The power board of a battery robot stands upright against a plastic wall, with live solder pins on its back. Shut them in; one a year.

Datum: the board's back face, z = 0, parts on the +z side. The board spans x = ±38 and y = -56 to 22. Its 3.2 mm holes are at x = ±33, y = 16, -4 and -51. The upper four line up with pilot holes in the wall behind, for 2.9 × 16 mm screws. The lowest two have no wall behind them and take 2.9 × 9.5 mm screws. The board is 1.6 mm thick.

Pins stand out by 1.4 mm. They lie under six sockets at x = 3.5 to 23.5 on either side, y = 7, -5 and -17; a long one at y = 17.5; a battery socket at (0, -37); and small ones at (23.5, -44.5), (-22.5, -44.5) and (-31.5, 9.4). Plugging pushes the board toward -z, the wall's side.

This is a shallow box with the board as its lid. It is 8 mm deep with a 2.5 mm back, so the room inside is 5.5 mm and the 1.4 mm pins keep 4.1 mm from the plastic. The 2 mm walls follow the board's edge and leave no way in for a finger or a loose screw.

Six 7 mm pillars stand at the board's holes. The upper four are drilled through, and a 16 mm screw still enters the wall by 6.4 mm. The lowest two have 2.4 mm pilot holes, so the board is screwed to the cover where the wall ends.

Plugging would bend the board between its edges. Four 4 mm posts support it where no pins stand: two on the centreline, at y = 1 and -20, and two at x = ±11, y = -50, near the battery socket.

PETG insulates. The box prints on its back without supports.

The model, in build123d:

```python
"""Board cover. The board lies on z = 0."""

from build123d import *

PILOT_D = 2.4
M3_CLEAR = 3.4
TRAY_BOSS_D = 7
BOARD_W = 76
BOARD_TOP = 22
BOARD_BOTTOM = -56
BOARD_R = 2
BOARD_HOLE_X, BOARD_HOLE_ROWS = 33, (16, -4, -51)  # the last row is screwed to the cover alone
COVER_H, COVER_FLOOR, COVER_WALL = 8, 2.5, 2  # shuts in the board's solder side, where the battery's pins stand out
COVER_POSTS, COVER_POST_D = ((0, 1), (0, -20), (-11, -50), (11, -50)), 4  # take the push of the plugs
BOARD_HOLES = [(x, y) for y in BOARD_HOLE_ROWS for x in (-BOARD_HOLE_X, BOARD_HOLE_X)]
TRAY_BOARD_HOLES, COVER_HOLES = BOARD_HOLES[:4], BOARD_HOLES[4:]
DOWN = (Align.CENTER, Align.CENTER, Align.MAX)


def board_outline(inset):
    with BuildSketch() as outline:
        with Locations((0, (BOARD_TOP + BOARD_BOTTOM) / 2)):
            RectangleRounded(BOARD_W - 2 * inset, BOARD_TOP - BOARD_BOTTOM - 2 * inset, BOARD_R)
    return outline.sketch


with BuildPart() as cover:
    extrude(board_outline(0), amount=-COVER_H)
    extrude(board_outline(COVER_WALL), amount=COVER_FLOOR - COVER_H, mode=Mode.SUBTRACT)
    with Locations(*BOARD_HOLES):
        Cylinder(TRAY_BOSS_D / 2, COVER_H, align=DOWN)
    with Locations(*COVER_POSTS):
        Cylinder(COVER_POST_D / 2, COVER_H, align=DOWN)
    with Locations(*TRAY_BOARD_HOLES):
        Hole(M3_CLEAR / 2, COVER_H)
    with Locations(*COVER_HOLES):
        Hole(PILOT_D / 2, COVER_H)

result = cover.part
```
